Please close the free end of a lid's swing arm and give its handle something to hold on to. The arm is two steel channels, 130 high, with their webs outward, 420 apart over the outsides. Their flanges are 60 wide and point inward. The end is cut square, and the channels are to be joined there.

The handle is a tube 595 long on an 8 mm flange. Its four M10 bolts are at 90 × 90, centred on the arm's end. Their nuts go on inside the arm, which is open underneath. The operator pushes sideways at the handle's tip, with 200 N at worst.

The arm is indoors, above a warm furnace. Forty arms are built a year.

The push gives 200 × 603 = 121 N m at the arm's end. Half goes to each channel. The flanges support the plate from 150 off centre, so at the bolts, 45 off centre, 42 N m remains. With two 11 mm holes in that section, 6 mm plate sees 42,000 / (108 × 6² / 6) = 65 MPa. S235 carries that easily; at 3 mm it would be about 260 MPa and the plate would bend.

The plate is 130 × 420, the arm's full outline, so it can be welded round both channels and ties them together.

Four 11 mm holes at 90 × 90 take the M10 bolts. They are 20 from the upper and lower edges, which leaves room for nuts and a spanner inside.

It is a flat piece, profile-cut with its holes and painted with the arm.

The part in OpenSCAD (millimetres):

```openscad
// Nose plate.

$fn = 96;

CLEAR_10 = 11;  // ISO 273, medium
ARM_Y = 210;
ARM_H = 130;
ARM_END_T = 6;
HANDLE_BOLTS = 90;
eps = 0.01;

module corners(size) {
    for (i = [-1, 1], j = [-1, 1])
        translate([i * size[0] / 2, j * size[1] / 2, 0])
            children();
}

module bore(d, z0, z1) {
    translate([0, 0, z0 - eps])
        cylinder(d = d, h = z1 - z0 + 2 * eps);
}

module tail_plate() {
    translate([-ARM_H / 2, -ARM_Y, 0])
        cube([ARM_H, 2 * ARM_Y, ARM_END_T]);
}

difference() {
    tail_plate();
    corners([HANDLE_BOLTS, HANDLE_BOLTS])
        bore(CLEAR_10, 0, ARM_END_T);
}
```
